A powered drawer in a delivery robot needs a tub for the guest's goods. It stands on a flat metal tray. Datum: tray surface, centre line, and the inner face of two upright lugs at the tray's front; mm.

- Hold 10 kg and at least 25 litres, with a floor at least 300 wide.
- Keep in half a litre of spilled drink, also on a 1 in 12 ramp.
- Fix to the lugs by M4 screws at (±80, height 22).
- Carry the drawer's face on six 2.9 screws at x = −110, 0 and 110. Its bosses end 334.6 behind the datum at height 54, and 336.8 at height 184.
- Side room: ±170.9 up to height 66, where nuts and a lock's bolt stand inward; ±176 above.
- Other room: up to 270 high, but 266.5 beyond ±173, where screw heads hang down; and 6 ahead of the lugs' faces.
- Guests reach in, so no sharp edges. 4,000 a year.

Liquid and bare hands both ask for a seamless tub, so I mould it in ABS, coloured through, with no paint to scratch.

- At the floor it is 338 × 333 mm outside, and it is 265 high with 3 mm walls. That gives about 29 litres and a floor 332 wide inside.
- The walls lean out by 1° so that it leaves the mould. They still pass the nuts at the sides, and the rim stays 5 mm under the limit, and 1.5 mm under the screw heads.
- Inside, upright corners have 17 mm radii and the foot 6 mm, which makes it easy to wipe.
- Square edges on the rim would be sharp just where guests reach in, so both have a radius of 1 mm.
- The lowest holes are the two for the lugs. Their edge is 16.7 mm above the inner floor. Straight on the ramp, half a litre stands 16 mm deep and stays in; askew, it comes about 1 mm over their edge, and would leak out under a bare screw head. So each of these two screws has a rubber sealing washer, 1 mm thick, under its head.
- The mould needs a slide at each end, with pins for the two 4.5 mm and six 3.4 mm holes. That saves drilling eight holes in each tub.

CAD program (CadQuery, mm):

```python
"""Bin. It stands on z = 0, the tray's surface, with its rear toward +y; the lugs' inner face lies at y = -145.6.

The heights in REAR_SCREWS, CARRIER_Z, BIN_Z and BIN_SCREWS count from 46 below the tray's surface.
"""

import cadquery as cq

WALL = 3
DRAFT = 1
SHEET = 2  # thickness of the tray
CLEAR = {3: 3.4, 4: 4.5, 5: 5.5, 6: 6.6, 8: 8.4, 10: 10.5}  # clearance holes
SIDES = (-1, 1)
REAR_SCREWS = [(x, z) for x in (-110, 0, 110) for z in (100, 230)]
CARRIER_Z = (44, 112)
BIN_X, BIN_Y, BIN_Z, BIN_R = 169, (-145, 188), (CARRIER_Z[0] + SHEET, 311), 20
BIN_SCREWS = [(s * 80, 68) for s in SIDES]  # each has a rubber sealing washer under its head


def across(y):
    """The plane (x, z) at y; it faces forward."""
    return cq.Workplane("XZ", origin=(0, y, 0))


def bin_body(inset):
    floor = (
        cq.Sketch()
        .rect(2 * (BIN_X - inset), BIN_Y[1] - BIN_Y[0] - 2 * inset)
        .vertices()
        .fillet(BIN_R - inset)
    )
    return (
        cq.Workplane("XY", origin=(0, sum(BIN_Y) / 2, inset))
        .placeSketch(floor)
        .extrude(BIN_Z[1] - BIN_Z[0] - inset, taper=-DRAFT)
        .faces("<Z")
        .edges()
        .fillet(9 - inset)
    )


BIN_HOLES = [(y, [(x, z - BIN_Z[0]) for x, z in screws], CLEAR[d]) for y, screws, d in zip(BIN_Y, (BIN_SCREWS, REAR_SCREWS), (4, 3))]

tub = bin_body(0).cut(bin_body(WALL))
tub = tub.faces(">Z").edges().fillet(1)  # both edges of the rim, where guests reach in
for y, spots, d in BIN_HOLES:
    tub = tub.cut(across(y).pushPoints(spots).circle(d / 2).extrude(10, both=True))

result = tub
```
